- Holds the rear bearing of a motor shaft on the housing's axis and carries a circuit board.
- Stations in mm along the axis:
  - housing: bore 50; two pockets at 0° and 180°, 5.5 wide, out to radius 31.25, their corners at the bore rounded to 1.6, floor at 30.8, M2.5 threads at radius 28.5
  - winding: ends at 30.2, bore 33.6
  - rotor: 32.4 mm across up to 26.1, then an 18.2 mm neck
  - bearing: 17 × 23 × 4, 27.9 to 31.9, fitted from the rear; a wave washer, 0.6 high when pressed, pushes it rearward with 34 N
  - magnet ring: 37 mm across, turns from 32.2 to 33.5
  - board: underside at 35.8, M2.5 screws on a 44.5 circle at 0°, 90°, 180° and 270°
  - motor leads: a row 7 mm wide at -72°, radius 23.1
- Bearing play 0.01 mm, plate play 0.02.
- 1,000 a year.

Bearing, magnet ring and board stack up within 10 mm, so one plate has three levels.

A 31 mm boss reaches forward inside the winding to 26.6, 0.5 mm short of the rotor. Its 23.01 mm seat holds the bearing, and a shoulder 0.7 mm thick backs the washer. The 20 mm opening clears the neck by 0.9.

The rim is 49.98 mm across and 2 mm thick. Inside 39 mm diameter it thins to 1.1, which leaves the magnet ring 0.3 mm in front and 1 mm around. Two lugs, 5 mm wide, rest on the pocket floors.

Four posts, 3 mm high, carry the board. Their M2.5 threads run on through the plate, 5 mm in all. A notch 7.6 mm wide passes the leads.

The blank is turned from 6061-T6 with two collars, from which the mill leaves lugs and posts. It then finishes rim and bearing seat in one set-up, because their common axis is what the shaft depends on. Anodised, fits masked.

CAD program (OpenSCAD, mm):

```openscad
// Intermediate plate.

$fn = 192;
eps = 0.01;

M2_5 = 2.5;
CLEAR_M2_5 = 2.7;
EDGE = -0.2;  // in an outline, a negative corner is a chamfer and a positive one a radius
LEAD_IN = -0.3;
ROOT = 0.2;
PILOT_PLAY = 0.02;
BEARING_PLAY = 0.01;
FLANGE_D = 70;
MOTOR_D = 50;
LUG_PCD = 57;
REAR_BEARING = [17, 23, 4, 1.6, 20];  // 6703
REAR_BEARING_Z = 27.9;
REAR_BEARING_END = REAR_BEARING_Z + REAR_BEARING[2];
PLATE_Z = 30.8;
PLATE_END = 32.8;
PLATE_D = MOTOR_D - PILOT_PLAY;
BOSS_D = 31;
BOSS_Z = 26.6;
BOSS_BORE = 20;
BOSS_R = 1.5;
BOSS_GROOVE_D = 29;
BOSS_GROOVE_Z = 28.4;
BOSS_GROOVE_W = 0.8;
LUG_W = 5;
LUG_TIP = 30.8;
LUG_R = 2.2;
LUG_ROOT_R = 1.6;  // the roots are round
LUG_MOUTH_D = 3.2;  // the holes are chamfered from the rear and only deburred in front
POSTS = 4;
POST_PCD = 44.5;
POST_W = 5;
POST_BORE = 39;
POST_D = 49.6;
WASHER_Z = 27.3;
LEAD_ANGLE = -72;
LEAD_NOTCH_W = 7.6;
LEAD_NOTCH_FLOOR = 21.8;
LEAD_NOTCH_R = 1.6;
BOARD_Z = 35.8;

PLATE_TURNED = [
    [BOSS_BORE, BOSS_Z, EDGE],
    [BOSS_D, BOSS_Z, EDGE],
    [BOSS_D, PLATE_Z, BOSS_R],
    [2 * LUG_TIP + 1, PLATE_Z],
    [2 * LUG_TIP + 1, PLATE_END],
    [POST_D, PLATE_END],
    [POST_D, BOARD_Z, EDGE],
    [POST_BORE, BOARD_Z, EDGE],
    [POST_BORE, REAR_BEARING_END, ROOT],
    [REAR_BEARING[1] + BEARING_PLAY, REAR_BEARING_END, LEAD_IN],
    [REAR_BEARING[1] + BEARING_PLAY, WASHER_Z],
    [BOSS_BORE, WASHER_Z]
];

function point(p) = [p[0] / 2, p[1]];
function unit(v) = v / norm(v);

// The points of a square corner at p; a and b are the directions to its neighbours.
function corner(p, a, b, size) =
    is_undef(size) ? [p]
    : size < 0 ? [p - size * a, p - size * b]
    : [for (t = [0 : 5 : 90]) p + size * (a + b - a * sin(t) - b * cos(t))];

// The half section of a round piece, from corners [diameter, z] or [diameter, z, corner].
module half_section(outline) {
    n = len(outline);
    polygon([
        for (i = [0 : n - 1])
            let (
                p = point(outline[i]),
                a = unit(point(outline[(i + n - 1) % n]) - p),
                b = unit(point(outline[(i + 1) % n]) - p)
            )
            each corner(p, a, b, outline[i][2])
    ]);
}

module annulus(outside, bore) {
    difference() {
        circle(d = outside);
        circle(d = bore);
    }
}

module rounded_rectangle(length, width, r) {
    offset(r = r) square([length - 2 * r, width - 2 * r], center = true);
}

module bolt_circle(pcd, count) {
    for (k = [0 : count - 1])
        rotate(360 * k / count) translate([pcd / 2, 0, 0]) children();
}

// The intermediate plate's rim, with its two lugs and the notch for the leads.
module plate_outline() {
    difference() {
        offset(r = -LUG_ROOT_R) offset(delta = LUG_ROOT_R) union() {
            circle(d = PLATE_D);
            rounded_rectangle(2 * LUG_TIP, LUG_W, LUG_R);
        }
        rotate(LEAD_ANGLE) translate([LEAD_NOTCH_FLOOR + LEAD_NOTCH_W / 2, 0])
            rounded_rectangle(LEAD_NOTCH_W, LEAD_NOTCH_W, LEAD_NOTCH_R);
    }
}

module lug_hole() {
    sink = (LUG_MOUTH_D - CLEAR_M2_5) / 2;
    translate([0, 0, PLATE_Z - eps])
        cylinder(d = CLEAR_M2_5, h = PLATE_END - PLATE_Z + 2 * eps);
    translate([0, 0, PLATE_END - sink])
        cylinder(r1 = CLEAR_M2_5 / 2, r2 = LUG_MOUTH_D / 2 + eps, h = sink + eps);
}

module plate() {
    difference() {
        rotate_extrude() half_section(PLATE_TURNED);

        translate([0, 0, BOSS_GROOVE_Z])
            linear_extrude(BOSS_GROOVE_W) annulus(BOSS_D + 1, BOSS_GROOVE_D);

        translate([0, 0, PLATE_Z - eps])
            linear_extrude(PLATE_END - PLATE_Z + 2 * eps) difference() {
                circle(d = FLANGE_D);
                plate_outline();
            }

        // four posts for the board are left of the rear collar
        translate([0, 0, PLATE_END])
            linear_extrude(BOARD_Z - PLATE_END + eps) difference() {
                circle(d = FLANGE_D);
                bolt_circle(POST_PCD, POSTS) square([2 * POST_W, POST_W], center = true);
            }

        bolt_circle(POST_PCD, POSTS)
            translate([0, 0, PLATE_Z - eps])
                cylinder(d = M2_5, h = BOARD_Z - PLATE_Z + 2 * eps);

        bolt_circle(LUG_PCD, 2) lug_hole();
    }
}

plate();
```
